This hollow shaft carries everything that spins in a robot joint's motor. Positions run forward from the rear face of the rear bearing.

- Bearings 17 × 26 × 5 at 0–5 and 33–38.
- Encoder disc, bore 17.06, bonded on behind the rear bearing with a 0.4 shim, back to −3.7.
- Brake clutch at 8.5–12.65: lining 0.5, star 1.8, lining 0.5, disc spring 0.8 and a spiral retaining ring 0.55 for a 22 shaft. Bores 22.1 to 22.25; linings and spring 29 across. The spring presses with 250 N.
- Magnet ring, bore 20, bonded on at 14.5–32.5.
- Gear's wave generator, bore 16.97, pressed on at 38–46.5; a seal follows directly.
- Housing round the clutch's rear end: bore 31, floor at 7.
- A slow-turning tube, 14 across, passes through.
- 3,000 rpm; torque up to 1.25 Nm.
- 8,000 a year.

Bearings of 17 outside and a tube of 14 inside leave very little wall. I bore it to 15, which gives the tube 0.5 all round and leaves 1.0 under the journals. That is enough for the torque: 1.25 Nm in a 17/15 tube makes about 3 MPa of shear. The wave generator loads the wall far more: its 0.04 of interference presses on the journal with about 54 MPa, which makes about 485 MPa of hoop compression at the bore. I choose 42CrMo4 because the thin journals must be ground true and take press fits. It must be quenched and tempered, and then yields at about 750 MPa in this size, so the wall holds.

Every seat is round, so the shaft is turned in steps and the 17.01 journals are ground. The diameters rise from the front: 17.01, 19.95, 21.96, then a 29 collar. Magnet ring and clutch parts therefore all slide on from one end, each up to its shoulder. The magnet seat is 0.05 under its ring's bore, for the adhesive.

The collar is 1 thick and backs the first lining almost to its edge, 0.5 clear of the housing's floor. A groove 0.65 wide and 21.35 across takes the retaining ring that holds the spring down. The front end stops 0.2 short of the seal.

The model, in build123d:

```python
"""Large rotor shaft. z runs forward, and the rear face of the rear bearing is at z = -75."""

from typing import NamedTuple
from build123d import *

LEAD = 0.5
PLAY = 0.04
BOND = 0.05
SENSOR_BACK = -13
HOUSING_BACK = -25
SHAFT_BORE = 15
JOURNAL = 17
BALL_WIDTH = 5
JOURNAL_FIT = JOURNAL + 0.01  # k5
ROTOR_SEAT = 20
SHAFT_SHOULDER = 19.5
WINDING_HEAD = 2.5
PLATE_DEPTH = 7
CLUTCH_SEAT, CLUTCH_DIA, CLUTCH_COLLAR, LINING, DISC_BITE = 22, 29, 1, 0.5, 0.2  # the star slips between two linings under disc springs, which work on the flat of their curve
RETAINER, RETAINER_GROOVE = (24.9, 0.55), (21.35, 0.65)  # light spiral ring for a shaft of 22
STAR_THICK = 1.8
STAR_ROOM, STAR_CLEAR = 3, 1  # from the star's back to the stator and to the rear wall
REAR_WALL = 8
SHORT_SPACER = 5
SEAL_WIDTH = 3


class Drive(NamedTuple):
    """One size of drive. Sizes across are diameters."""

    bore: float  # crossed roller bearing
    split: float
    outside: float
    inner_circle: float
    outer_circle: float
    screw: int
    inner_screws: int
    sensor: float  # torque sensor
    window_circle: float
    window: float
    cup: float  # strain wave gear
    cup_length: float
    cup_circle: float
    cup_screw: int
    cup_screws: int
    ring: float
    ring_circle: float
    dowels: int
    ratio: int
    rim: float  # bearing plate: its thickness under the screws, and in front of the stator
    web: float
    stator: float  # frameless motor
    rotor: float
    stack: float
    lug: int  # stop pin
    lug_circle: float
    discs: int  # disc springs of the clutch, in series: number, thickness, free and fitted height
    disc: float
    disc_free: float
    disc_fitted: float

    room = property(lambda d: d.sensor + 1)
    ring_back = property(lambda d: SENSOR_BACK - d.cup_length)
    flange_front = property(lambda d: d.ring_back - d.rim)
    web_back = property(lambda d: d.ring_back - d.web)
    plate_back = property(lambda d: d.ring_back - PLATE_DEPTH)
    stator_front = property(lambda d: d.web_back - 1)
    stator_back = property(lambda d: d.stator_front - d.stack)
    star_back = property(lambda d: d.stator_back - STAR_ROOM)
    retainer_back = property(lambda d: d.star_back + STAR_THICK + LINING + d.discs * d.disc_fitted)
    disc_drawn = property(lambda d: d.disc_fitted + DISC_BITE / d.discs)
    wall_front = property(lambda d: d.star_back - STAR_CLEAR)
    collar_room = property(lambda d: d.star_back - LINING - CLUTCH_COLLAR - 0.5)
    journal_front = property(lambda d: d.wall_back + BALL_WIDTH)
    wall_back = property(lambda d: d.wall_front - REAR_WALL)
    shaft_end = property(lambda d: d.wall_back - 3.5)
    board = property(lambda d: d.wall_back - SHORT_SPACER)
    tube_end = property(lambda d: d.wall_back - 15)


LARGE = Drive(bore=52, split=73, outside=96, inner_circle=60, outer_circle=87, screw=4, inner_screws=10, sensor=68, window_circle=44, window=5,
              cup=62, cup_length=22, cup_circle=29, cup_screw=6, cup_screws=8, ring=90, ring_circle=82, dowels=1, ratio=120, rim=2, web=4, stator=70, rotor=48, stack=23,
              lug=5, lug_circle=88, discs=1, disc=0.5, disc_free=1.25, disc_fitted=0.8)  # 250 N: the star slips at 1.25 Nm, which is 150 Nm at the joint


def broken(corners, size=LEAD):
    """An outline (radius, z), clockwise, with its outside corners chamfered."""
    points = []
    for before, corner, after in zip(corners[-1:] + corners, corners, corners[1:] + corners[:1]):
        a, b = Vector(before) - Vector(corner), Vector(after) - Vector(corner)
        shorter = min(a.length, b.length)
        cut = round(min(size, 0.4 * shorter, shorter - 0.5), 2)
        if a.cross(b).Z > 0 and corner[0] > 0 and cut >= 0.2:
            points += [(round(p.X, 4), round(p.Y, 4)) for p in (Vector(corner) + way.normalized() * cut for way in (a, b))]
        else:
            points.append(corner)
    return points


def stepped(front, outside, inside=None, size=LEAD):
    """The outline of a round piece. outside, inside: its steps from the front face, as (diameter, z at which the step ends)."""
    walk = lambda steps: [p for (dia, end), start in zip(steps, [front, *(z for _, z in steps)]) for p in ((dia / 2, start), (dia / 2, end))]
    return broken(walk(outside) + walk(inside or [(0, outside[-1][1])])[::-1], size)


def turned(outline):
    with BuildPart() as part:
        with BuildSketch(Plane.XZ):
            Polygon(*outline, align=None)
        revolve(axis=Axis.Z)
    return part.part


def ring(bore, outside, back, front, size=0.3):
    return turned(stepped(front, [(outside, back)], [(bore, back)] if bore else None, size))


def drilled(blank, *holes):
    with BuildPart() as part:
        add(blank)
        for group in (group for group in holes if group != []):
            add(group, mode=Mode.SUBTRACT)
    return part.part


def rotor_shaft_outline(d, stock=0):
    """stock: left on the journals for grinding."""
    journal, end, collar = JOURNAL_FIT + stock, d.shaft_end, d.star_back - LINING
    outside = [(journal, d.plate_back), (ROTOR_SEAT - BOND, d.stator_back + WINDING_HEAD), (CLUTCH_SEAT - PLAY, collar),
               (CLUTCH_DIA, collar - CLUTCH_COLLAR), (SHAFT_SHOULDER, d.journal_front), (journal, end)]
    return stepped(HOUSING_BACK - SEAL_WIDTH - 0.7, outside, [(SHAFT_BORE, end)], 0.3)


def retainer_groove(d):
    """Diameter, back and front."""
    front = d.retainer_back + RETAINER[1]
    return RETAINER_GROOVE[0], front - RETAINER_GROOVE[1], front


def turned_groove(dia, back, front):
    return ring(dia, dia + 4, back, front, 0)


d = LARGE

result = drilled(turned(rotor_shaft_outline(d)), turned_groove(*retainer_groove(d)))
```
